- Shuts the emptying port of a robot vacuum's dust bin from outside. The robot's own suction must not open it; the dock's must.
- Datum: middle of the port, which is 20 mm wide and 31 mm high in a 2.4 mm polycarbonate wall.
- Three 2 mm holes in the wall, 12.2 mm outboard of the datum, at heights -12.5, 0 and +12.5 mm.
- Room outside the wall: a window from 14.3 mm outboard to 11.5 mm inboard and 17 mm up and down, with a shaft behind it about 20 mm deep.
- Pressure: 10 kPa inward in use; 15 kPa outward at the dock.
- Dust, grit and hair pass through at every emptying. 50,000 a year.

The two pressures ask for opposite things: a stiff door and a soft hinge. One silicone moulding of 60 Shore A does both by its thickness.

In use, 10 kPa on 20 x 31 mm is 6.2 N. A plain 0.8 mm sheet would be sucked into the port. The panel is therefore 2 mm thick where it rests on the wall, and a 2 mm pad on its inner face fills the port, which makes 4 mm across the span. With a modulus of 3.5 MPa that bends by roughly half a millimetre. It overlaps the port by 1.2 mm at the free edges.

Along the outboard edge only a 0.8 mm strip is left, and it bends when the dock pulls. Three barbed studs are pulled through the wall's holes, so there is no glue to fail and the flap can be replaced. A plain 3 mm barb would leave nothing to pull on: it stops at the 2 mm hole with only 0.4 mm of its nose inside, and the wall is 2.4 mm thick. Each stud therefore has a tail on its nose, 1.8 mm thick and 12 mm long. Nearly 10 mm of it comes out inside the open bin, where it is pulled, and it is cut off at the barb's nose once the flap is in. The pad's sides lean by 5 degrees and clear the port by about 1 mm, so it swings out freely.

The part in FreeCAD (millimetres):

```python
"""Bin flap. 60 Shore A. The blower's suction keeps it shut, the dock's pulls it open. A thick panel spans the port, and a thin strip is its hinge.
x runs across the robot from its middle, and y up from the floor: the middle of the port lies at (-61.3, 41.5), and -x is outboard.
z = 0 is the outer face of the bin's wall, and +z points into the bin."""

import math
import FreeCAD as App
import Part
from FreeCAD import Vector

STEP_DRAFT = 5
BIN_T = 2.4
FLAP_T = 0.8
FLAP_HINGE, FLAP_PANEL_T, FLAP_PAD_T = 1.2, 2, 2  # the emptying flap: the thin strip that bends, the panel on its seat, and the pad in its port
TAIL_D, TAIL_L = 1.8, 12  # each stud is pulled through its 2 mm hole by this tail, which is then cut off at the barb's nose
OUTLET = (-71.3, -51.3, 26, 57)  # the dock empties the bin here, at its floor


def rect(x0, x1, y0, y1, z, r, square_left=False):
    """A wire at height z with corners of radius r; those at x0 can stay square."""
    left = 0 if square_left else r
    up = Vector(0, 0, 1)
    edges = [
        Part.makeLine(Vector(x0 + left, y0, z), Vector(x1 - r, y0, z)),
        Part.makeCircle(r, Vector(x1 - r, y0 + r, z), up, 270, 360),
        Part.makeLine(Vector(x1, y0 + r, z), Vector(x1, y1 - r, z)),
        Part.makeCircle(r, Vector(x1 - r, y1 - r, z), up, 0, 90),
        Part.makeLine(Vector(x1 - r, y1, z), Vector(x0 + left, y1, z)),
    ]
    if left:
        edges.append(Part.makeCircle(r, Vector(x0 + r, y1 - r, z), up, 90, 180))
    edges.append(Part.makeLine(Vector(x0, y1 - left, z), Vector(x0, y0 + left, z)))
    if left:
        edges.append(Part.makeCircle(r, Vector(x0 + r, y0 + r, z), up, 180, 270))
    return Part.Wire(edges)


def boss(x0, x1, y0, y1, z0, z1, r, square_left=False):
    """A rounded rectangle from z0 to z1; it narrows on the way by the draft."""
    inset = abs(z1 - z0) * math.tan(math.radians(STEP_DRAFT))
    base = rect(x0, x1, y0, y1, z0, r, square_left)
    end = rect(x0 + inset, x1 - inset, y0 + inset, y1 - inset, z1, r - inset, square_left)
    return Part.makeLoft([base, end], True, True)


def stud(x, y, grip):
    """A stud that is pulled by its tail through a wall of thickness grip."""
    neck = Part.makeCylinder(1, grip + 0.1, Vector(x, y, 0))
    barb = Part.makeCone(1.5, TAIL_D / 2, 0.9, Vector(x, y, grip + 0.1))
    tail = Part.makeCylinder(TAIL_D / 2, TAIL_L, Vector(x, y, grip + 1))
    return neck.multiFuse([barb, tail])


FLAP_STUDS = [(OUTLET[0] - 2.2, z) for z in (OUTLET[2] + 3, sum(OUTLET[2:]) / 2, OUTLET[3] - 3)]

x0, x1, z0, z1 = OUTLET

# The emptying flap, which is hinged at its outboard edge.
sheet = Part.Face(rect(x0 - 4, x1 + 1.2, z0 - 1.2, z1 + 1.2, -FLAP_T, 1)).extrude(Vector(0, 0, FLAP_T))
panel = boss(x0 + FLAP_HINGE, x1 + 1.2, z0 - 1.2, z1 + 1.2, -FLAP_T, -FLAP_PANEL_T, 1, square_left=True)
pad = boss(x0 + FLAP_HINGE, x1 - 1, z0 + 1, z1 - 1, 0, FLAP_PAD_T, 1)
studs = [stud(x, y, BIN_T) for x, y in FLAP_STUDS]

result = sheet.multiFuse([panel, pad] + studs).removeSplitter()
Part.show(result)
```
